An electrician on a ladder tightens this screw from below to clamp a box to a busway rail, with up to 8 N m on the spanner. It runs in a fixed M8 x 1.25 nut; measured from the nut's lower face, it must push a leaf spring up to 16.4 mm with at most 765 N and then come to a hard stop on a 2 mm lock washer, so that more torque adds nothing to the clamping. The leaf, 1.5 mm thick with a 5.6 mm hole, and above it a 3 mm plate with a 6.4 mm hole, which tilts by up to 8 degrees, measure 8.5 mm together when slack and must never come off the screw; 24 mm are free below the nut, and 1,500 screws are needed a year.

The stop and the captive plate decide the screw's lengths. From shoulder to head it measures 18.4 mm: the 16.4 mm from the nut's lower face to the raised leaf, plus the washer. When the head seats, the spanner's torque only stretches the piece between head and nut. That is 8 / (0.2 x 0.008) = 5 kN, or 166 MPa in the 6.2 mm neck that ends the thread.

At the top the thread is chamfered to a 7 mm shoulder, which lifts the leaf by the rim of its hole. A 4.5 mm spigot goes on through leaf and plate. It is 9.8 mm long, 1.3 mm more than the slack stack, and loose in both holes so the plate can tilt. Its end is peened to 8 mm at assembly and cannot pass the plate's 6.4 mm hole.

Peening needs a ductile steel, hence 23MnB4. The screw is turned from 13 mm hexagon bar, so the head needs no milling, and is zinc plated before it is peened.

The part in FreeCAD (millimetres):

```python
"""Clamp screw. The shoulder that lifts the spring is at z = 0. With a tail it is the screw before peening."""

import FreeCAD as App
import Part
from FreeCAD import Vector
from math import atan2, cos, degrees, radians, sin, tan

STOP_H = 5
SIDE_RAIL = 175
PLATE = 3  # sheet of the clamp plate and of the shelf that holds the nut, and its inside bend radius
HOOK_Z = 212
CLAMP_Z = 32
CLAMP_OUT = 77
CLAMP_Y = -38
STIRRUP_ANGLE = 135
SHELF_Z = 21
BOW_T = 1.5
BOW_RISE = 4
CLAMP_SPRING = 4.5  # sprung travel past the rail's edge: 220 N, and 120 to 310 N on a rail that is 2 off
CLAMP_D = 8
CLAMP_AF = 13
CLAMP_HEAD = 5.5
NECK_D, NECK_L, SHOULDER_D = 6.2, 2.5, 7
SPIGOT_D = 4.5
SPIGOT_PLAY = 1.3
PEEN_D = 8
PEEN_H = 1.8
WELD_NUT_H = 6.5
CLAMP_WASHER = (8.1, 14.8, 2)
STIRRUP_L = (CLAMP_Z - SHELF_Z - PLATE * (1 - cos(radians(STIRRUP_ANGLE)))) / sin(radians(STIRRUP_ANGLE))
HEEL_Y = -CLAMP_OUT - PLATE * sin(radians(STIRRUP_ANGLE)) - STIRRUP_L * cos(radians(STIRRUP_ANGLE))
SHOULDER_Z, SCREW_ARM = CLAMP_Z - PLATE - BOW_RISE - BOW_T, CLAMP_Y - SHOULDER_D / 2 - HEEL_Y
TILT_UP = degrees(atan2(HOOK_Z - SIDE_RAIL - CLAMP_Z + CLAMP_SPRING, -STOP_H - HEEL_Y))
CLAMP_UP = round(SCREW_ARM * tan(radians(TILT_UP)), 1)
CLAMP_SHANK = SHOULDER_Z - SHELF_Z + PLATE + WELD_NUT_H + CLAMP_UP + CLAMP_WASHER[2]
SPIGOT_L = CLAMP_Z - SHOULDER_Z + SPIGOT_PLAY
tail = None


def top_edge(shape):
    return max(shape.Edges, key=lambda e: e.CenterOfMass.z)


# head
corner_r = CLAMP_AF / 2 / cos(radians(30))
corners = [
    Vector(corner_r * cos(radians(60 * i)), corner_r * sin(radians(60 * i)), -CLAMP_SHANK)
    for i in range(6)
]
head = Part.Face(Part.makePolygon(corners + corners[:1])).extrude(Vector(0, 0, -CLAMP_HEAD))

neck = Part.makeCylinder(NECK_D / 2, NECK_L, Vector(0, 0, -CLAMP_SHANK))
shank = Part.makeCylinder(CLAMP_D / 2, CLAMP_SHANK - NECK_L, Vector(0, 0, NECK_L - CLAMP_SHANK))
shank = shank.makeChamfer((CLAMP_D - SHOULDER_D) / 2, [top_edge(shank)])
spigot = Part.makeCylinder(SPIGOT_D / 2, SPIGOT_L + (tail or 0))
parts = [neck, shank, spigot]
if not tail:
    peen = Part.makeCylinder(PEEN_D / 2, PEEN_H, Vector(0, 0, SPIGOT_L))
    parts.append(peen.makeFillet(1.5, [top_edge(peen)]))

result = head.multiFuse(parts).removeSplitter()
Part.show(result)
```
